- Job: keep a motor coil and a circuit board electrically apart from the steel floor they lie on, and pass the coil's heat into that floor.
- Datum: centre line and front end of the floor.
- Coil: 30 mm wide, 34 mm long, centred at y 46; about 630 mm² of it touches. It runs on 24 V and gives off 9 W.
- Board: 36 mm wide from y 63.5 to 81, then a tongue 15 mm wide to the floor's rear end at y 90.
- Passing through: two 1.9 mm pegs at (0, 41) and (0, 51); two M2 screws at (±14.5, 76).
- A stop pin runs in an open slot in the floor, which ends at y 27.0.
- Any thickness is lost from a 0.5 mm air gap above the coil.
- Quantity: 3,000 a year.

Thickness is the main choice: it costs air gap and holds back heat, yet 24 V needs very little insulation. I take polyester of 0.1 mm including its adhesive. At 0.2 W/m K over 630 mm², 9 W raises the coil by about 7 K across it, which is acceptable.

One sheet serves coil and board, so there is no joint between them where bare steel could show. It starts at the coil's front edge, y 29, which leaves 2 mm to the slot. It stays 36 mm wide to y 81 and follows the tongue to the rear.

The four holes are all 3 mm. They clear the pegs by 0.55 mm and the screws by 0.5 mm, so a sheet laid slightly off still lets them through. The corners have 1 mm radii. A steel-rule die cuts outline and holes together and costs little for this quantity.

CAD program (CadQuery, mm):

```python
"""Insulating film. Lies between the steel floor and both coil and board."""

import cadquery as cq

STROKE = 20
ORIGIN_Y = 20.5  # with STROKE and POLES_Y, puts the coil's middle at y 46
RAIL_L = 90
POLES_Y = 35.5
FILM_T = 0.1  # with its adhesive
COIL_L = 34
COIL_Y = ORIGIN_Y - STROKE / 2 + POLES_Y
FORMER_PEG_PITCH = 10
FILM_HOLE_D = 3
BOARD_W = 36
BOARD_Y = 63.5
BOARD_L = 17.5
BOARD_R = 1
TONGUE_W = 15  # the part of the board that carries the socket
BOARD_SCREW_X = 14.5
BOARD_SCREW_Y = 76
SIDES = (-1, 1)
BOARD_SCREWS = [(s * BOARD_SCREW_X, BOARD_SCREW_Y) for s in SIDES]
FORMER_PEGS = [(0, COIL_Y + s * FORMER_PEG_PITCH / 2) for s in SIDES]


def tongued_outline(front):
    """The corners of the board, and of the film under it, from the floor's centre line and front end."""
    half, neck, shoulder = BOARD_W / 2, TONGUE_W / 2, BOARD_Y + BOARD_L
    right = [(half, front), (half, shoulder), (neck, shoulder), (neck, RAIL_L)]
    return right + [(-x, y) for x, y in reversed(right)]


result = (
    cq.Workplane("XY")
    .polyline(tongued_outline(COIL_Y - COIL_L / 2))
    .close()
    .extrude(FILM_T)
    .edges("|Z")
    .fillet(BOARD_R)
    .faces(">Z")
    .workplane(origin=(0, 0, 0))
    .pushPoints(FORMER_PEGS + BOARD_SCREWS)
    .hole(FILM_HOLE_D)
)
```
